Front half of a standing toy's body; it carries keys, boards and arms. Floor z = 0, seam y = 0, front +y; pairs are x, z in mm.

- Room: 155 high, 100 wide, 45 deep.
- Rear half: 2.3 x 8 screws at ±25,120.9; ±14.1,61.9; ±16.5,7.2; a lip 1 thick and 1.5 high enters the head's seam.
- Keys, 1.25 travel, flanges 1.2 thick, standing out 2 (chest 1.2): top 40 x 45, flange back z 123.6; sides 30.6 round, z 94.5, flange backs x ±34.4; chest 11.5 round, z 21, flange front y 19.15.
- Switch boards, 22 x 1.6: undersides 6.65 inside top and side flanges' backs.
- Face board y 21.2: 2 x 6 screws ±19.5,108.5; ±14,72.5.
- Chest board y 11.2 to 12.8: 2.2 holes ±9,27.5; edge at x 16.5 from z 18.8 to 26.8.
- Tray y -2.5: 2 x 10 screws ±16.7,16; 0,47.
- Microphone sleeve: 8.2 round, z 37.
- Arm eyes on the seam, 1.8 thick: 3.1 at ±10.9,49.1; 3.7 at ±18.8,23.3, loaded 107 N.
- Cover 1.5 thick: 1.8 pegs ±11.5,15; ±6.5,45.
- Keys pushed 90 N. Indoors; 100,000 yearly.

Nearly every interface lies along y, so the shell is one ABS injection moulding drawn forward, with a slide under the sole. Draft is 0.6 degrees.

- Walls are about 2.2 mm in the head and 2 mm in the hips. The trunk is sunk 1.6 mm to take the cover.
- Two ribs run under each top and side key. Their notches give the 1.25 mm travel and then take the push; slots further inward hold the switch boards. The ribs are only 0.9 mm thick at the seam, to limit sink. Draft brings them to 1.4 to 1.5 mm at the head's wall, about two thirds of its 2.2 mm where 0.6 is usual, so faint marks may show.
- Hooks beside these ribs keep the keys in place while the body is open.
- The six closing bosses are 4.8 mm across with 1.8 mm pilots, and reach 1 mm over the seam to locate the rear half.
- Arm pins reach 3.5 mm over the seam, so the rear half can hold their tips. The lower pin is 3.4 mm: held at both ends, it sees 107 / (2 x 9.1) = 6 MPa of shear.
- The post that carries the arm pin at 18.8,23.3 has its upper inner corner bevelled by 1.2 x 1.2 mm over its whole length. With a plain corner it would reach x 16.36 and so cut 0.14 mm into the chest board's edge, more than the board's 0.1 mm play on its pegs; the bevel leaves 0.2 mm free.

The part in build123d (millimetres):

```python
"""Front shell."""

import functools
import math
from build123d import *

FRONT, REAR = 1, -1
SIDES = (1, -1)
DRAFT = 0.6
TAPER = math.tan(math.radians(DRAFT))
CLEAR = 45  # a depth that lies outside every shell
LEAD, WIDE_LEAD = 0.4, 1  # lead-in chamfers: on pins, sockets and lip; on the slots that take the key boards
HEAD_D, HEAD_DEEP, HEAD_Z = 85.6, 79, 95
HEAD_WALL = 2.2
LIP_T, LIP_H, LIP_PLAY = 1, 1.5, 0.1  # lip and rebate of the seam
LIP_ARCS = ((29, 55), (125, 151), (209, 248), (292, 331))  # between ears, cap and neck
GATE_D, GATE_CIRCLE, GATE_ANGLES = 3, 73, {FRONT: 320, REAR: 220}  # the post through which each shell is filled
TRUNK = ((0, 20.2, 14.5), (2, 21.4, 17.8), (5, 22.8, 21.2), (9, 24, 23.7), (13, 24.7, 24.9), (18, 25, 25.2),
         (24, 24.7, 24.8), (31, 23.5, 23.3), (39, 21.4, 20.3), (46, 19.1, 17.1), (54, 15.7, 12.7), (60, 12.7, 9))
BELLY = ((1, 17.4, 11.6), (5, 19.4, 17), (9, 20.7, 20), (13, 21.3, 21.4), (18, 21.6, 21.8), (24, 21.3, 21.4),
         (31, 20, 19.8), (39, 17.9, 16.6), (46, 15.5, 13.3), (53, 12.4, 9.4), (57, 11.6, 8.5), (60, 11.5, 8.4))  # the room inside
SOLE_T, HIP_WALL, TRUNK_WALL = 2, 2, 1.8
GROOVE_W, GROOVE_H, GROOVE_DEEP = 0.9, 9, 0.6
HEM, NECKLINE = (24.8, 14.1, 11.2), (15.3, 54.4, 53.3)
SHIRT_T, SHIRT_PLAY, SEAM_GAP = 1.5, 0.1, 0.1
SHIRT_PEGS = ((11.5, 15, 16.6), (6.5, 45, 11.3))  # x, z and depth of the seat
PEG_HOLE = 2
PEG_SEAT = 4.6
ARM_ROOT, ARM_LEAN = (13.2, 55), 17
ARM_PLAY = 0.15
ARM_TABS = ((5, 5.6, 2.8), (32, 7.6, 3.4))  # place along the axis, width and pin; the lower one takes a pull at the hand
TAB_T, TAB_EYE, TAB_REACH = 1.8, 3.9, 3.5  # thickness, eye inside the axis, and how far the pins reach over the seam
SILL_RELIEF = (0.5, 1.5)  # the wall curves inward under the lower tab: its window goes so much deeper over this height
POST_BEVEL = 1.2  # on the lower right arm post, clear of the chest board's edge
WELL_CIRCLE = 72
WELL_ANGLES = (46, 134, 247, 293)
BASE_WELL = (16.5, 7.2)
SPIGOT = 1
SHELL_BOSS = 4.8
SHELL_PILOT = 1.8
BOSS = 4.2
PILOT = 1.6
RIB_T, CORE_DEEP = 1.25, 14  # ribs, and the cores of the trunk's bosses
KEY_GAP = 0.25
KEY_FREE = 0.05
KEY_STOP = 1.25
FLANGE_T = 1.2
FLANGE_W = 2
FLANGE_PLAY = 0.05
KEY_RIB_X, KEY_RIB_T, KEY_RIB_UNDER, KEY_HOOK_L = 8, 0.9, 3.2, 8  # the ribs are thin, to limit sink on the skin
KEY_BAY = KEY_RIB_X - KEY_RIB_T / 2 - 0.35  # half the width that goes between a key's ribs
EAR_D = 30.6
EAR_Z = 94.5
EAR_BACK = 34.4
CAP_W, CAP_L, CAP_SIDE_R, CAP_END_R, CAP_CORNER = 40, 45, 100, 50, 12
CAP_BACK = 28.6
CONTROL_Z = 21
MIC_Z = 37
BUTTON_D = 11.5
BUTTON_SEAT, COLLAR_T, BUTTON_LUG, BUTTON_LUG_H = 19.2, 1.3, 1.6, 2.2
BOOT_D = 8.2
BOOT_SQUEEZE = 0.2
MIC_SEAT = 3.3
MIC_ROOM = 5
MIC_DUCT = 2
TRAY_Y = -2.5
BOARD_T = 1.6
MAIN_Y = 21.2
CHEST_Y = 11.2
MAIN_SCREWS = ((19.5, 13.5), (-19.5, 13.5), (14, -22.5), (-14, -22.5))
POWER_SCREWS = ((16.7, 16), (-16.7, 16), (0, 47))
CHEST_PEGS, CHEST_PEG_D, CHEST_REST = ((9, 27.5), (-9, 27.5)), 2, (13.3, 19, 29)  # the tray's walls hold it down on two rests: their x, lower and upper end
KEY_WINGS = {FRONT: 11, REAR: 5}
KEY_BOARD_PLAY = 0.1
SWITCH_H = 5
HEAD_R = HEAD_D / 2
BED = SHIRT_T + SHIRT_PLAY  # how far the shell is sunk under shirt and arms
KEY_BOARD_DOWN = SWITCH_H + KEY_FREE + BOARD_T  # from a key's flange to its board's underside
CHEST_TOP = CHEST_Y + BOARD_T
WELLS = [(WELL_CIRCLE / 2 * math.cos(math.radians(a)), HEAD_Z + WELL_CIRCLE / 2 * math.sin(math.radians(a)), a) for a in WELL_ANGLES]
BASE_WELLS = [(s * BASE_WELL[0], BASE_WELL[1], 90 - s * 100) for s in SIDES]
RIGHT_KEY, LEFT_KEY, TOP_KEY = (Location((0, 0, z), (0, turn, 0)) for z, turn in ((EAR_Z, 90), (EAR_Z, -90), (HEAD_Z, 0)))
RIGHT_ARM = Location((ARM_ROOT[0], 0, ARM_ROOT[1]), (0, -ARM_LEAN, 0))
ARM_PLACES = (RIGHT_ARM, Rot(0, 0, 180) * RIGHT_ARM)


def pin(x, z, d, tip, root, taper=TAPER, lead=0):
    """A round boss or hole along y, d across at its tip and drafted toward its root; lead: a chamfer on its tip."""
    length = abs(root - tip)
    plane = Plane((x, tip, z), x_dir=(0, 0, -1), z_dir=(0, root - tip, 0))
    body = Solid.make_cone(d / 2, d / 2 + length * taper, length, plane) if taper else Solid.make_cylinder(d / 2, length, plane)
    return body.chamfer(lead, None, body.faces().sort_by_distance(plane.origin)[0].edges()) if lead else body


def pilot(x, z, d, mouth, depth):
    """A drafted core hole for a tapping screw, d across where the thread bites; depth runs along y."""
    return pin(x, z, d - 2 * (abs(depth) - 3) * TAPER, mouth + depth, mouth - math.copysign(1, depth))


def blade(x0, x1, z0, z1, tip, root, taper=TAPER):
    """A rib or slot along y, x0 to x1 by z0 to z1 at its tip and drafted toward its root."""
    grow = abs(root - tip) * taper
    first, more = (0, grow) if root > tip else (grow, -grow)
    wide, high = x1 - x0 + 2 * first, z1 - z0 + 2 * first
    return Solid.make_wedge(wide, abs(root - tip), high, -more, -more, wide + more, high + more, Plane((x0 - first, min(tip, root), z0 - first)))


def web(x, z, way, thick, tip, root):
    """A rib from a boss to the wall."""
    return Location((x, 0, z), (0, -way, 0)) * blade(0, 9, -thick / 2, thick / 2, tip, root)


def ball(face_d, sag):
    """The radius of an arc, from its chord and its sag."""
    return (face_d ** 2 / 4 + sag ** 2) / (2 * sag)


@functools.cache
def head(inset=0):
    """An oval turned about the head's axis from back to front."""
    wide, deep, turns = HEAD_R - inset, HEAD_DEEP / 2 - inset, [math.radians(15 * k) for k in range(13)]
    with BuildPart() as body:
        with BuildSketch(Plane((0, 0, HEAD_Z), x_dir=(0, 0, -1), z_dir=(1, 0, 0))):
            with BuildLine():
                meridian = Spline(*[(wide * math.sin(t), -deep * math.cos(t)) for t in turns], tangents=((1, 0), (-1, 0)), tangent_scalars=(1, 1))
                Line(meridian @ 1, meridian @ 0)
            make_face()
        revolve(axis=Axis((0, 0, HEAD_Z), (0, 1, 0)))
    return body.part


@functools.cache
def trunk(side, inset=0, rows=TRUNK):
    """Oval sections lofted upward, smooth on that side."""
    course = Edge.make_spline([Vector(wide, deep, z) for z, wide, deep in rows])
    with BuildPart() as body:
        for k in range(19):
            at, way = course @ (k / 18), course % (k / 18)
            wide, deep = at.X - inset * math.hypot(1, way.X / way.Z), at.Y - inset * math.hypot(1, way.Y / way.Z)
            with BuildSketch(Plane.XY.offset(at.Z)):
                turns = [math.radians(18 * n - 90 * side) for n in range(20)]
                add(Face(Wire([Edge.make_spline([Vector(wide * math.cos(t), deep * math.sin(t)) for t in turns], periodic=True, parameters=list(range(21)))])))
        loft()
    return body.part


@functools.cache
def band(side, gap=0):
    """What lies between hem and neckline on that side, drafted."""
    with BuildPart() as body:
        for y in (-1, CLEAR):
            ends = []
            with BuildSketch(Plane.XZ.offset(-side * y)):
                with BuildLine():
                    for (wide, edge, middle), way in ((HEM, -1), (NECKLINE, 1)):
                        r, low = ball(2 * wide, edge - middle), middle + way * (gap + y * TAPER)
                        x = HEM[0] + 3
                        ends.append(ThreePointArc((-x, low + r - math.sqrt(r * r - x * x)), (0, low), (x, low + r - math.sqrt(r * r - x * x))))
                    for end in (0, 1):
                        Line(ends[0] @ end, ends[1] @ end)
                make_face()
        loft(ruled=True)
    return body.part


def flanks(side, depth):
    """What lies outside the flats under the arms, depth below the arms' rims."""
    return [place * blade(-depth, 20, -CLEAR, 10, -side * s, side * s * CLEAR) for place, s in zip(ARM_PLACES, SIDES)]


def cap_prism(grow, low, high, taper=0):
    """The cap's outline from low to high above its flange's back: four shallow arcs and round corners."""
    with BuildPart() as body:
        for z in (low, high) if taper else (low,):
            more = grow - (z - low) * taper
            with BuildSketch(Plane.XY.offset(z)) as outline:
                Rectangle(2 * CAP_W, 2 * CAP_L)
                for turn, radius, across in ((0, CAP_SIDE_R, CAP_W), (90, CAP_END_R, CAP_L), (180, CAP_SIDE_R, CAP_W), (270, CAP_END_R, CAP_L)):
                    with Locations(Rot(0, 0, turn) * Pos(radius - across / 2, 0)):
                        Circle(radius + more, mode=Mode.INTERSECT)
                fillet(outline.vertices(), CAP_CORNER + more)
        if taper:
            loft(ruled=True)
        else:
            extrude(amount=high - low)
    return body.part


def half(side):
    """All that lies on that side of the seam."""
    return Solid.make_box(4 * CLEAR, 2 * CLEAR, 5 * CLEAR, Plane((-2 * CLEAR, (side - 1) * CLEAR, -CLEAR)))


@functools.cache
def shell_skin(side):
    """One half of head and trunk, solid, sunk where shirt and arms lie."""
    with BuildPart() as bed:
        add(band(side, SEAM_GAP))
        add(trunk(side, BED) - flanks(side, SHIRT_PLAY), mode=Mode.SUBTRACT)
    with BuildPart() as skin:
        add(trunk(side))
        add(half(side), mode=Mode.INTERSECT)
        add(bed.part, mode=Mode.SUBTRACT)
        if side == FRONT:  # the groove between the legs
            add(blade(-GROOVE_W / 2, GROOVE_W / 2, -1, GROOVE_H, 10, CLEAR) - trunk(side, GROOVE_DEEP), mode=Mode.SUBTRACT)
        add(head() & half(side))
    return skin.part


@functools.cache
def shell_room(side):
    with BuildPart() as hips:  # under the hem the room steps out with the skin
        add(trunk(side, HIP_WALL))
        split(bisect_by=Plane.XY.offset(CONTROL_Z), keep=Keep.BOTTOM)
        add(Pos(0, -side / 2) * half(side), mode=Mode.INTERSECT)
        add(band(side, SEAM_GAP + TRUNK_WALL), mode=Mode.SUBTRACT)
    with BuildPart() as room:
        add(trunk(side, 0, BELLY))
        add(hips.part)
        split(bisect_by=Plane((0, 0, SOLE_T), z_dir=(0, -side * TAPER, 1)))
        add(flanks(side, SHIRT_PLAY + TRUNK_WALL), mode=Mode.SUBTRACT)
        add(head(HEAD_WALL))
    return room.part


@functools.cache
def trunk_middle(side):
    return trunk(side, -TRUNK_WALL / 2, BELLY) - flanks(side, SHIRT_PLAY + TRUNK_WALL / 2)


def in_head(part):
    """Ends ribs and bosses in the middle of the head's wall."""
    return part & head(HEAD_WALL / 2)


def in_trunk(part, side):
    return part & trunk_middle(side)


def in_hips(part, side):
    return part & trunk(side, HIP_WALL / 2)


def head_inside(x, z):
    """The depth of the head's inner face."""
    return (HEAD_DEEP / 2 - HEAD_WALL) * math.sqrt(1 - (math.hypot(x, z - HEAD_Z) / (HEAD_R - HEAD_WALL)) ** 2)


def seam_arcs(inner, outer, y0, y1, more=0, lead=0):
    """Strips along the head's seam."""
    with BuildPart() as strips:
        for start, end in LIP_ARCS:
            with BuildSketch(Location((0, 0, HEAD_Z), (0, more - start, 0))) as section:
                with Locations((inner, y0)):
                    Rectangle(outer - inner, y1 - y0, align=Align.MIN)
                if lead:
                    chamfer(section.vertices().sort_by_distance((outer, y1))[0], lead)
            revolve(axis=Axis((0, 0, HEAD_Z), (0, -1, 0)), revolution_arc=end - start + 2 * more)
    return strips.part


def seam_windows(side):
    """The openings that straddle the seam: ears, cap and the arms' tabs; the front's rebate."""
    cuts = [key * Solid.make_cylinder(EAR_D / 2 + KEY_GAP, 12, Plane.XY.offset(EAR_BACK + FLANGE_T / 2)) for key in (RIGHT_KEY, LEFT_KEY)]
    cuts.append(TOP_KEY * Pos(0, 0, CAP_BACK) * cap_prism(KEY_GAP, FLANGE_T / 2, 20))
    thick, deep = TAB_T + 2 * ARM_PLAY, SHIRT_PLAY + TRUNK_WALL + ARM_PLAY
    cuts += [place * Solid.make_box(deep + 1, thick, w + 2 * ARM_PLAY, Plane((-deep, -thick / 2, -s - w / 2 - ARM_PLAY))) for place in ARM_PLACES for s, w, _ in ARM_TABS]
    (s, w, _), (more, high) = ARM_TABS[-1], SILL_RELIEF
    cuts += [place * Solid.make_box(deep + more, thick, high, Plane((-deep - more, -thick / 2, -s - w / 2 - ARM_PLAY))) for place in ARM_PLACES]
    if side == FRONT:
        cuts += seam_arcs(HEAD_R - HEAD_WALL - 0.5, HEAD_R - HEAD_WALL + LIP_T + 2 * LIP_PLAY, -1, LIP_H + 2 * LIP_PLAY, 1).solids()
    return cuts


def key_ribs(side):
    """Two ribs for each key: a notch holds its flange and ends its travel, a slot takes its board. In front, two hooks hold the flange at the seam."""
    ear = EAR_BACK, math.sqrt((EAR_D / 2 + FLANGE_W) ** 2 - KEY_BAY ** 2) + KEY_GAP, EAR_D / 2
    cap = CAP_BACK, CAP_L / 2 + FLANGE_W, CAP_W / 2
    found = []
    for key, (back, reach, across) in ((RIGHT_KEY, ear), (LEFT_KEY, ear), (TOP_KEY, cap)):
        board, wide, over = back - KEY_BOARD_DOWN, 2 * KEY_RIB_X, back + FLANGE_T + FLANGE_PLAY
        slot = -wide, wide, board, board + BOARD_T + KEY_BOARD_PLAY
        with BuildPart() as ribs:
            for s in SIDES:
                add(blade(s * KEY_RIB_X - KEY_RIB_T / 2, s * KEY_RIB_X + KEY_RIB_T / 2, board - KEY_RIB_UNDER, CLEAR, side * SEAM_GAP, side * CLEAR, 0.9 * TAPER))
            add(blade(-wide, wide, back - KEY_STOP, over, side * reach, -side), mode=Mode.SUBTRACT)
            add(blade(*slot, side * (KEY_WINGS[side] + KEY_GAP), -side), mode=Mode.SUBTRACT)
            add(blade(*slot, side * (SEAM_GAP + WIDE_LEAD), 0, 1), mode=Mode.SUBTRACT)
            if side == FRONT:
                hook = across + KEY_GAP + 0.15 + KEY_RIB_T / 2
                add([blade(s * hook - KEY_RIB_T / 2, s * hook + KEY_RIB_T / 2, over + KEY_HOOK_L * TAPER, CLEAR, SEAM_GAP, CLEAR) for s in SIDES])
        found += (key * ribs.part).solids()
    return found


def gate(side):
    """x, z and depth of the gate post's tip, level with whatever else stands furthest over the seam."""
    way = math.radians(GATE_ANGLES[side])
    return GATE_CIRCLE / 2 * math.cos(way), HEAD_Z + GATE_CIRCLE / 2 * math.sin(way), -TAB_REACH if side == FRONT else LIP_H


def gate_post(side):
    """Keeps the gate's stub off the sole and the skin."""
    x, z, tip = gate(side)
    return [pin(x, z, GATE_D, tip, side * CLEAR), web(x, z, GATE_ANGLES[side], RIB_T, side * (LIP_H + 0.5), side * CLEAR)]


def shirt_pegs():
    return [(s * x, z, deep) for x, z, deep in SHIRT_PEGS for s in SIDES]


def arm_pins():
    """x, z and diameter of the pin in each tab."""
    eyes = [((place * Pos(-TAB_EYE, 0, -s)).position, d) for place in ARM_PLACES for s, _, d in ARM_TABS]
    return [(at.X, at.Z, d) for at, d in eyes]


@functools.cache
def front_fittings():
    """What stands inside the front shell."""
    with BuildPart() as upper:
        add([*key_ribs(FRONT), *gate_post(FRONT)])
        # the bosses are cored down to the wall
        for x, z, way in WELLS:
            add([pin(x, z, SHELL_BOSS, -SPIGOT, CLEAR, lead=LEAD), web(x, z, way, RIB_T, LIP_H + 0.5, CLEAR)])
            add(pilot(x, z, SHELL_PILOT, -SPIGOT, head_inside(x, z) - 1), mode=Mode.SUBTRACT)
        for x, y in MAIN_SCREWS:
            add(pin(x, HEAD_Z + y, BOSS, MAIN_Y, CLEAR))
            add(pilot(x, HEAD_Z + y, PILOT, MAIN_Y, head_inside(x, HEAD_Z + y) - MAIN_Y), mode=Mode.SUBTRACT)
    with BuildPart() as base:
        for x, z, way in BASE_WELLS:
            add([pin(x, z, SHELL_BOSS, -SPIGOT, CLEAR, lead=LEAD), web(x, z, way, RIB_T, 0.5, CLEAR)])
            add(pilot(x, z, SHELL_PILOT, -SPIGOT, CORE_DEEP), mode=Mode.SUBTRACT)
    with BuildPart() as lower:
        for x, z in POWER_SCREWS:
            add(pin(x, z, BOSS, TRAY_Y, CLEAR))
            if x:
                add(web(x, z, 0 if x > 0 else 180, RIB_T, 0.5, CLEAR))
            add(pilot(x, z, PILOT, TRAY_Y, 11), mode=Mode.SUBTRACT)
        # two pegs and two rests for the chest board
        add([pin(x, z, CHEST_PEG_D, CHEST_Y + 0.1, CLEAR, lead=LEAD) for x, z in CHEST_PEGS])
        x, low, high = CHEST_REST
        add([blade(s * x - RIB_T / 2, s * x + RIB_T / 2, low, high, CHEST_TOP, CLEAR) for s in SIDES])
        # the button's collar, with a notch for its lug
        add(pin(0, CONTROL_Z, BUTTON_D + 2 * KEY_GAP + 2 * COLLAR_T, BUTTON_SEAT, CLEAR))
        add(blade(-BUTTON_LUG / 2 - 0.15, BUTTON_LUG / 2 + 0.15, CONTROL_Z - BUTTON_D / 2 - 2, CONTROL_Z, BUTTON_SEAT + BUTTON_LUG_H + 0.1, 0), mode=Mode.SUBTRACT)
        # the microphone's socket
        add(pin(0, MIC_Z, BOOT_D + 2 * RIB_T, CHEST_TOP + 0.3, CLEAR))
        add([pin(0, MIC_Z, BOOT_D - BOOT_SQUEEZE, CHEST_TOP + MIC_SEAT, 0), pin(0, MIC_Z, MIC_ROOM, CLEAR / 2, 0)], mode=Mode.SUBTRACT)
        # a post and a pin for each tab of the arms
        for x, z, d in arm_pins():
            shoulder, post = TAB_T / 2 + ARM_PLAY + 0.05, d / 2 + 0.15
            body = Location((x, 0, z), (0, -ARM_LEAN if x > 0 else ARM_LEAN - 180, 0)) * blade(-post, 9, -post, post, shoulder, CLEAR)
            if x > 0 and d == ARM_TABS[-1][2]:  # its upper inner corner is the edge nearest the chest board
                body = body.chamfer(POST_BEVEL, None, [body.edges().sort_by(Axis.X)[0]])
            add(body)
            add(pin(x, z, d, -TAB_REACH, shoulder + 1, lead=LEAD))
        add([pin(x, z, PEG_SEAT, deep, CLEAR) for x, z, deep in shirt_pegs()])
    return [*in_head(upper.part).solids(), *in_trunk(lower.part, FRONT).solids(), *in_hips(base.part, FRONT).solids()]


def front_holes():
    return [pin(0, CONTROL_Z, BUTTON_D + 2 * KEY_GAP, BUTTON_SEAT - 1, CLEAR), pin(0, MIC_Z, MIC_DUCT, CHEST_TOP + MIC_SEAT - 1, CLEAR),
            *[pin(x, z, PEG_HOLE, deep - 0.5, CLEAR) for x, z, deep in shirt_pegs()]]


with BuildPart() as shell:
    add(shell_skin(FRONT))
    add(shell_room(FRONT), mode=Mode.SUBTRACT)
    add(front_fittings())
    add(front_holes(), mode=Mode.SUBTRACT)
    add(seam_windows(FRONT), mode=Mode.SUBTRACT)

result = shell.part
```
